Under the nose of a farm drone hangs a LiDAR that must look level, although the deck above it slopes. This piece joins the two.

- LiDAR: 90 mm long, 92 wide, 74 high, 0.5 kg. Its flat top is the datum, with two M4 threads on the centre line, 36 mm ahead of and behind the middle. Their screws go in from above.
- Deck side: four rubber buffers, 15 mm across, with M4 studs pointing down, on a grid 40 mm long and 76 mm wide. The plane of their lower ends rises 10 degrees toward the front. Its middle is 59.7 mm above the datum and 5.9 mm ahead of the LiDAR's middle. Nuts go on from below.
- Load: 3 g in any direction, 15 N.
- Rain, spray and hosing down.
- 200 a year.

At 200 a year a folded sheet needs no tool of its own, and the 10 degrees can simply be cut into its sides. I use 3 mm 5052-H32, which bends at a 3 mm inside radius without cracking, laser-cut and then anodised.

A floor 86 mm long lies on the LiDAR. Two cheeks rise from it, 48 mm apart between their middles, and leave room for a key to reach both M4 screws. The cheeks' upper edges follow the sloping plane, and there two ears bend outward to 90 mm overall, under the buffers. Being outside the cheeks, their nuts are easy to reach.

The cheeks narrow from 86 mm at the floor to 54 at the ears. Sideways, each carries at most 7.5 N, acting at the LiDAR's middle, 97 mm below the ears: 728 / (54 x 3² / 6) = 9 MPa. Strength is no issue; the thickness keeps the sensor from shaking.

The model, in build123d:

```python
"""LiDAR pedestal. Z from the LiDAR's top."""

from build123d import *

def both(points):
    """The points and their mirror images across the first axis."""
    return [(a, side * b) for a, b in points for side in (1, -1)]


def grid(a, b):
    return both([(a, b), (-a, b)])


CLEAR = {2: 2.4, 3: 3.4, 4: 4.5, 5: 5.5, 6: 6.6, 8: 9}
HINGE_X = 323
ARM_LEVEL = 548
YOKE_STEP = 60
YOKE_PITCH = 7
YOKE_FRONT = 22
YOKES = {"front": Pos(HINGE_X, 0, ARM_LEVEL + YOKE_STEP) * Rot(0, YOKE_PITCH, 0),
         "rear": Pos(-HINGE_X, 0, ARM_LEVEL - YOKE_STEP) * Rot(0, YOKE_PITCH, 0) * Rot(0, 0, 180)}
BUFFER = 15
BRACKET_SHEET = 3
DECK_SHEET = 4
BRACKET_DROP = 93
BRACKET_SLOPE = 17
SENSOR_DECK = Pos(YOKE_FRONT + 5, 0, -BRACKET_DROP) * Rot(0, -BRACKET_SLOPE, 0)  # the rear end of the sloping plate
LIDAR_AT, LIDAR_SIZE, LIDAR_SCREWS, DAMPER_X, DAMPER_GRID = (432, 0, 453), (90, 92, 74), [(36, 0), (-36, 0)], 98, (20, 38)
DOWN = (Align.CENTER, Align.CENTER, Align.MAX)
OVER = Rot(180, 0, 0)


def spot(place, *point):
    return (place * Pos(*point)).position


def side_view(place, x, z):
    return tuple(spot(place, x, 0, z))[::2]


def holes(d, face, points, depth):
    """Holes sunk into a face, whose Z points out of the material."""
    with Locations(face), Locations(*points):
        Cylinder(d / 2, depth, align=DOWN, mode=Mode.SUBTRACT)


def level(z):
    return Plane.XY.offset(z)


def outline(points):
    """A face in XY; a third number rounds that corner."""
    face = Face(Wire.make_polygon([p[:2] for p in points]))
    for x, y, *radius in points:
        if radius:
            face = face.fillet_2d(radius[0], [face.vertices().sort_by_distance((x, y, 0))[0]])
    return face if face.normal_at().Z > 0 else -face


def strip(points, sheet, bend):
    """The section of a bent sheet along its middle line."""
    points, sides = [Vector(p) for p in points], []
    ways = [(b - a).normalized() for a, b in zip(points, points[1:])]
    for side in (1, -1):
        sides.append([])
        for k, p in enumerate(points):
            a, b = ways[max(k - 1, 0)], ways[min(k, len(ways) - 1)]
            corner = p + Vector(-(a + b).Y, (a + b).X) * (side * sheet / 2 / (1 + a.dot(b)))
            sides[-1].append((corner.X, corner.Y) + ((bend + sheet * (a.cross(b).Z * side < 0),) if 0 < k < len(ways) else ()))
    return outline(sides[0] + sides[1][::-1])


def pedestal_top():
    return Pos(*LIDAR_AT).inverse() * YOKES["front"] * SENSOR_DECK * Pos(DAMPER_X, 0, -DECK_SHEET / 2 - BUFFER)


def ears(seat, middle, tip, sheet):
    """Sections of two ears that lie against a seat and bend into cheeks along its Z, which here points down."""
    return [Location(seat) * (Plane.YZ * strip([(side * middle, 4 * sheet), (side * middle, sheet / 2), (side * tip, sheet / 2)], sheet, sheet)) for side in (1, -1)]


sheet, top, middle, foot, head = BRACKET_SHEET, pedestal_top() * OVER, 24, LIDAR_SIZE[0] / 2 - 2, DAMPER_GRID[0] + 7
floor = Plane.YZ * strip([(-middle, 3 * sheet), (-middle, sheet / 2), (middle, sheet / 2), (middle, 3 * sheet)], sheet, sheet)
cheek = outline([(-foot, 3 * sheet), (foot, 3 * sheet), (head + 3, 6 * sheet, 8), *(side_view(top, x, 4 * sheet) for x in (head, -head)), (-head - 3, 6 * sheet, 8)])
cheeks, tabs = [Plane.XZ.offset(y + sheet / 2) * cheek for y in (middle, -middle)], ears(Plane(top), middle, DAMPER_GRID[1] + 7, sheet)
with BuildPart() as pedestal:
    extrude(floor, foot, both=True)
    extrude(cheeks, sheet, dir=(0, 1, 0))
    extrude(tabs, head, both=True)
    holes(CLEAR[4], Plane(top).offset(sheet), grid(*DAMPER_GRID), sheet)
    holes(CLEAR[4], level(sheet), LIDAR_SCREWS, sheet)

result = pedestal.part
```
